The pump intake of a pool-floor robot needs a housing round its propeller. Measure radii from the pump's axis and heights from the pool floor.

It sits in a 108 mm hole in the chassis, a 3 mm sheet with its top at 32, and is held from below by four M5 screws on a radius of 59.5, on the diagonals. Nothing may hang below the sheet. Over it goes a PVC duct tube, 120 x 2.5, whose lower end is at 49; that joint must be tight and is never opened. The propeller is 90 mm across and runs between 58 and 67. The pump stands on four 8 mm posts with M4 screws, on a radius of 51.7 on the diagonals, their feet at 76. It weighs about 2.5 kg and reacts with up to 0.9 N m. The robot's control stops it when it runs dry or the robot is tipped.

Gravel of 12 mm and leaves must pass. The workshop will take out all eight screws now and then. 300 a year.

Since the duct is PVC and its joint stays shut, I make the throat of PVC too and cement them together. Everything but the screw holes is round, so it is turned. At 300 a year that avoids a mould, and holds the bore true to the propeller.

The bore is 92 mm, which leaves 1 mm round the tips. Below, it opens to 102 mm over 12 mm of height to lead the water in. No grille crosses it, so gravel and leaves go through. A hand fits in too, and the blades turn only 29 mm above the opening: the control's stop is all that guards them, so unplug the robot before reaching in.

A neck 114.8 mm across fits the duct's 115 mm bore with a thin gap for cement. A flange 132 mm across carries the duct's end and rests on the chassis, centred by a short spigot that ends flush with the sheet's underside.

Screws cut straight into PVC would wear out, so all eight holes take brass inserts. The posts' holes lie in the middle of the 11.4 mm wall; the flange is 17 mm thick for holes 12 mm deep.

The model, in FreeCAD:

```python
"""Throat. An open intake, so that leaves and gravel pass."""

import math
import FreeCAD as App
import Part
from FreeCAD import Vector

STEEL_T = 3
DECK_Z = 32
THROAT_SCREWS_R = 59.5
PILOT_R = 54
BELL_R, BELL_H = 51, 12
THROAT_R, THROAT_TOP, THROAT_FLANGE_R, DUCT_D, DUCT_WALL, DUCT_Z = 46, 76, 66, 120, 2.5, (49, 286)
POSTS_R = 51.7
DIAGONALS = (45, 135, 225, 315)


def turned(profile):
    """A body of revolution about z from its half section (radius, z)."""
    points = [Vector(r, 0, z) for r, z in profile]
    face = Part.Face(Part.makePolygon(points + points[:1]))
    return face.revolve(Vector(0, 0, 0), Vector(0, 0, 1), 360)


def polar(radius, angles):
    return [(radius * math.cos(math.radians(a)), radius * math.sin(math.radians(a))) for a in angles]


UNDER_Z = DECK_Z - STEEL_T
DUCT_BORE = DUCT_D - 2 * DUCT_WALL
THROAT_OUTSIDE = [(DUCT_BORE / 2 - 1.1, THROAT_TOP), (DUCT_BORE / 2 - 0.1, THROAT_TOP - 1), (DUCT_BORE / 2 - 0.1, DUCT_Z[0]), (THROAT_FLANGE_R, DUCT_Z[0])]
THROAT_PILOT = [(PILOT_R - 0.7, UNDER_Z), (PILOT_R - 0.2, UNDER_Z + 0.5), (PILOT_R - 0.2, DECK_Z), (THROAT_FLANGE_R, DECK_Z)]
THROAT_INSIDE = [(THROAT_R + 0.5, THROAT_TOP), (THROAT_R, THROAT_TOP - 1), (THROAT_R, UNDER_Z + BELL_H), (BELL_R, UNDER_Z)]
INSERT_DEEP = 12

throat = turned(THROAT_OUTSIDE + THROAT_PILOT[::-1] + THROAT_INSIDE[::-1])
for x, y in polar(POSTS_R, DIAGONALS):  # for brass inserts
    throat = throat.cut(Part.makeCylinder(2.5, INSERT_DEEP, Vector(x, y, THROAT_TOP - INSERT_DEEP)))
for x, y in polar(THROAT_SCREWS_R, DIAGONALS):
    throat = throat.cut(Part.makeCylinder(3, INSERT_DEEP, Vector(x, y, DECK_Z)))

result = throat
Part.show(result)
```
